A drone's front motor hangs from its arm by this part. Datum: motor axis, on the motor's mounting face; x outward, z toward the motor; mm.

- Motor: foot of 46 diameter, four M3 screws from behind on a 32 circle, at 45° to x. A turning screw head, 9.5 in diameter, reaches 1.8 past the face. Three phase leads of 3.2 enter at x 17.5.
- Arm: 25 tube along x, axis at z 15, ending at x −45. A 3 dowel at x −60 sets its angle. A clamp takes M3 at x −69 and −51, y ±16.7.
- Leads, two of 3.5 and one of 2.5, come out of the tube's end and cross at x −40.3. Here and at the phase leads a flanged nylon sleeve, 17.6 x 6.6 outside and long across the arm, keeps them off the metal.
- Speed controller: 35 x 26, on the back at x −10.5, M3 at (−20, ±16.5); it must shed heat here.
- Cover: on the back, M3 at (1, ±25) and (−70, 0).
- Thrust: 62 N along the axis.
- Outdoors; 300 a year.

One flat piece has to carry a motor on one face and a speed controller on the other, and take the controller's heat. That points to aluminium, and 6061 is milled from both sides.

The weakest section is at the lead slot, x −40.3. The plate is 44 mm wide there, less an 18 mm slot. At 4 mm thick, 62 x 40.3 = 2,500 N·mm over 69 mm³ gives 36 MPa. That is well under the fatigue strength of 6061, and 4 mm is also enough for M3 threads and flush countersunk heads under the controller.

The outline is a 30.3 mm radius round the motor, running into a 40 mm wide tail. A cradle 30 mm long, bored to the tube's 25 mm, rises 5 mm from the tail, so the tube lies in a seat and not on a line. The dowel hole goes through its middle. Two 18 x 7 slots pass the leads, and a 14 mm hole clears the turning screw head.

The model, in build123d:

```python
"""Front motor plate."""

import math
from functools import cache
from build123d import *

ARM_D = 25
CLEAR = {3: 3.4, 4: 4.5, 6: 6.6, 10: 10.5}
SINK_D = 6.8
DOWEL = (3, 8)
TUBE_Z, TUBE_END, MOUNT, MOUNT_R, MOUNT_HALF, MOUNT_WAIST = 15, -45, 4, 30.3, 20, -50
CLAMP_X, POD_TAIL = {"front": -60, "rear": -72}, {"front": -79, "rear": -95}
CLAMP_LONG = 30
CLAMP_SCREW = (9, 16.7)
CRADLE_HALF, CRADLE = 9, 5
COVER_SCREW = (1, 25)
TAIL_SCREW = 10
FEED_X = -40.3
PHASE_X = 17.5
ESC_EAR = (-20, 16.5)
LEAD_SLOT = (18, 7)
MOTOR_PCD = 32
UP = (0, 0, 1)
DOWN = (0, 0, -1)
RIGHT = (1, 0, 0)
LEFT = (-1, 0, 0)
STANDING = (Align.CENTER, Align.CENTER, Align.MIN)
CUT = Mode.SUBTRACT
SIDES = (1, -1)


def polar(r, angle, about=(0, 0)):
    return about[0] + r * math.cos(math.radians(angle)), about[1] + r * math.sin(math.radians(angle))


def ring(r, count, start=0):
    return [polar(r, start + k * 360 / count) for k in range(count)]


def four(x, y):
    return [(x, y), (-x, y), (-x, -y), (x, -y)]


def level(points, z):
    return [(x, y, z) for x, y in points]


def bore(points, way, d, depth, mode=CUT):
    with Locations(*(Plane(p, z_dir=way) for p in points)):
        Cylinder(d / 2, depth, align=STANDING, mode=mode)


def block(x, y, z, mode=Mode.ADD):
    with Locations((sum(x) / 2, sum(y) / 2, sum(z) / 2)):
        Box(abs(x[1] - x[0]), abs(y[1] - y[0]), abs(z[1] - z[0]), mode=mode)


def about(size, middle=0):
    return middle - size / 2, middle + size / 2


def facing(origin, way, across=RIGHT):
    return Plane(origin, across, way)


def clamp_holes(end):
    return [(CLAMP_X[end] + x, y) for x, y in four(*CLAMP_SCREW)]


def cover_holes(end):
    return [(COVER_SCREW[0], side * COVER_SCREW[1]) for side in SIDES] + [(CLAMP_X[end] - TAIL_SCREW, 0)]


MOTOR_HOLES, ESC_HOLES = ring(MOTOR_PCD / 2, 4, 45), [(ESC_EAR[0], side * ESC_EAR[1]) for side in SIDES]


@cache
def mount_plan(end, more=0):
    tail, half, r = POD_TAIL[end] + 2.4 - more, MOUNT_HALF + more, MOUNT_R + more
    x, y = polar(r, math.degrees(math.atan2(half, MOUNT_WAIST) - math.acos(r / math.hypot(half, MOUNT_WAIST))))
    with BuildSketch() as plan:
        with BuildLine():
            FilletPolyline((x, y), (MOUNT_WAIST, half), (tail, half), (tail, -half), (MOUNT_WAIST, -half), (x, -y), radius=4.5)
            ThreePointArc((x, -y), (r, 0), (x, y))
        make_face()
    return plan.sketch


def motor_plate(end):
    with BuildPart() as plate:
        extrude(mount_plan(end), MOUNT, dir=DOWN)
        block(about(CLAMP_LONG, CLAMP_X[end]), about(2 * CRADLE_HALF), (0, CRADLE))
        bore([(TUBE_END + 1, 0, TUBE_Z)], LEFT, ARM_D, 2 * CLAMP_LONG)
        with BuildSketch():
            Circle(7)
            with Locations((FEED_X, 0), (PHASE_X, 0)):
                SlotOverall(*LEAD_SLOT, rotation=90)
        extrude(amount=-MOUNT, mode=CUT)
        with Locations(*(facing((x, y, -MOUNT), DOWN) for x, y in MOTOR_HOLES)):
            CounterSinkHole(CLEAR[3] / 2, SINK_D / 2, counter_sink_angle=90)
        bore(level(clamp_holes(end) + cover_holes(end) + ESC_HOLES, -MOUNT), UP, 3, MOUNT + CRADLE)
        bore([(CLAMP_X[end], 0, -MOUNT)], UP, DOWEL[0], MOUNT + CRADLE)
    return plate.part


@cache
def make_front_motor_plate():
    return motor_plate("front")


result = make_front_motor_plate()
```
